- Two batteries stand on end, side by side, in an unmanned aircraft and are lifted straight up to be charged. Two of these parts, one at the foot and one near the top, keep them from shifting.
- Each pack: 76 (fore and aft) × 52 × 195 high, 1.6 kg. Together they measure 104.5 across.
- A strap 25 wide and 1.5 thick runs down both outer sides and round the bottom.
- Lower place: on a flat plywood tray, bonded. A bulkhead stands 48 mm behind the packs' middle.
- Upper place: under a flat ASA deck with an 80 × 111.5 opening, bonded. The shell leaves about 80 mm to each side of the middle. The deck rises 2.4° toward the tail, while the packs stand upright.
- Load: 3 g in any level direction, 94 N for both packs.
- Gloved hands, frequent use. 40 a year.

A plain rectangular ring does both jobs, so I draw one part and use it twice. The inside is 78 × 110.5. Fore and aft the packs have 1 mm at each end, enough to slide and too little to rattle far. The upper ring leans with its deck, which over 6 mm of thickness takes 0.3 mm from the front gap; the 0.7 mm left still lets the packs slide. At the sides they have 3 mm, because the 1.5 mm strap has to pass there and be threaded by hand.

The inside is also slightly smaller than the upper deck's opening, so the packs rub on this ring and not on the deck's edge.

I laser-cut it from 6 mm birch plywood: stiff, light, non-conducting and easy to bond. The rim is 7 mm wide, which makes it 92 × 124.5 outside and leaves 2 mm to the bulkhead, or 1.8 mm at the leaning upper ring. Its bond covers at least 2,500 mm², so even all of the 94 N on one ring puts only 0.04 MPa on the glue.

The part in FreeCAD (millimetres):

```python
"""Pack stop. One on the tray and one under the sill deck make a well, out of which each pack lifts straight."""

import FreeCAD as App
import Part
from FreeCAD import Vector

PLY = 6
PACK = (76, 52, 195)
PACK_PLAY, PACK_STOP = (1, 3), 7  # room round the packs, and the width of the frames that guide them


def block(length, wide, thick):
    return Part.makeBox(length, wide, thick, Vector(-length / 2, -wide / 2, 0))


PACK_HALF = PACK[1] + 0.25
WELL = PACK[0] / 2 + PACK_PLAY[0], PACK_HALF + PACK_PLAY[1]  # half length and half width

length, wide = WELL
stop = block(2 * (length + PACK_STOP), 2 * (wide + PACK_STOP), PLY)
corners = [e for e in stop.Edges if abs(e.BoundBox.ZLength - PLY) < 0.01]
stop = stop.makeFillet(4, corners)

result = stop.cut(block(2 * length, 2 * wide, PLY))
Part.show(result)
```
